- 160 a year, four per rover. It hangs one gearmotor, with its wheel, under the deck's edge.
- Datum: the deck's underside, above the axle, in the plane where the gearbox face bears. x runs along the deck's edge, y inboard.
- Deck holes for M3: one at x = 15 and one at x = -15, one of them 6 inboard and the other 17. Three corners have the nearer hole on the same side; the fourth is reversed.
- Gearmotor: axle along y, 21.5 below. Gearbox 37 across and 21.5 long, inboard, with a 1.5 chamfer round the face that bears. Threaded boss M14 x 1, 9.5 long, outboard, with a nut 7 thick and 21 across flats.
- Wheel, centred 39 outboard: 9.3 N upward, 6.5 N sideways at the floor (58 below), and 0.45 N m about the axle.
- Dry rooms and yards; hand tools for fitting.

The gearbox leaves only 3 mm under the deck, so the foot must be thin. An angle of 2 mm DC01 leaves 1 mm there, and 7.5 mm of boss for the 7 mm nut.

The leg is weakest across its 14.5 mm boss hole, where 26.5 mm of its 41 mm width remains. The wheel loads bend it by 9.3 × 38 + 6.5 × 36.5 = 590 N mm, which over 17.7 mm³ is 33 MPa. The steel yields above 140 MPa.

Four 3.4 mm holes on 30 x 11 mm let one shape fit all corners, and each corner uses one diagonal. At 15 mm to either side, the screw heads pass beside the crown of the gearbox.

The blank is laser-cut, then bent to a 2 mm inside radius. The nearer holes end 2.3 mm from the bend, which would pull them oval, so the foot is drilled afterwards. Zinc keeps rust off.

The part in build123d (millimetres):

```python
"""Motor bracket. The foot's top is z = 0 and the leg's outer face y = 0."""

from build123d import *

DECK_T = 4
DECK_Z = 62  # top face
TYRE_D = 73
AXLE_Z = TYRE_D / 2
BRACKET_W = 41
BRACKET_T = 2
BRACKET_DROP, BRACKET_CORNER, BOSS_HOLE = 14, 2, 14.5
BRACKET_FOOT, BRACKET_BEND = 26, 2
BOLT_SPAN = 30
BOLT_ROWS = (8, 19)
BOLT_HOLE = 3.4
AXLE_DROP = DECK_Z - DECK_T - AXLE_Z

height = AXLE_DROP + BRACKET_DROP
with BuildPart() as bracket:
    with BuildSketch(Plane.YZ) as section:
        Polygon((0, 0), (0, -height), (BRACKET_T, -height), (BRACKET_T, -BRACKET_T), (BRACKET_FOOT, -BRACKET_T), (BRACKET_FOOT, 0), align=None)
        fillet(section.vertices().sort_by_distance((BRACKET_T, -BRACKET_T, 0))[0], BRACKET_BEND)
        fillet(section.vertices().sort_by_distance((0, 0, 0))[0], BRACKET_BEND + BRACKET_T)
    extrude(amount=BRACKET_W / 2, both=True)
    fillet(bracket.edges().filter_by(Axis.Y).group_by(Axis.Z)[0] + bracket.edges().filter_by(Axis.Z).group_by(Axis.Y)[-1], BRACKET_CORNER)
    with Locations(*[(along * BOLT_SPAN / 2, row, 0) for along in (-1, 1) for row in BOLT_ROWS]):
        Hole(BOLT_HOLE / 2)
    with Locations(Pos(0, 0, -AXLE_DROP) * Rot(X=90)):
        Hole(BOSS_HOLE / 2)

result = bracket.part
```
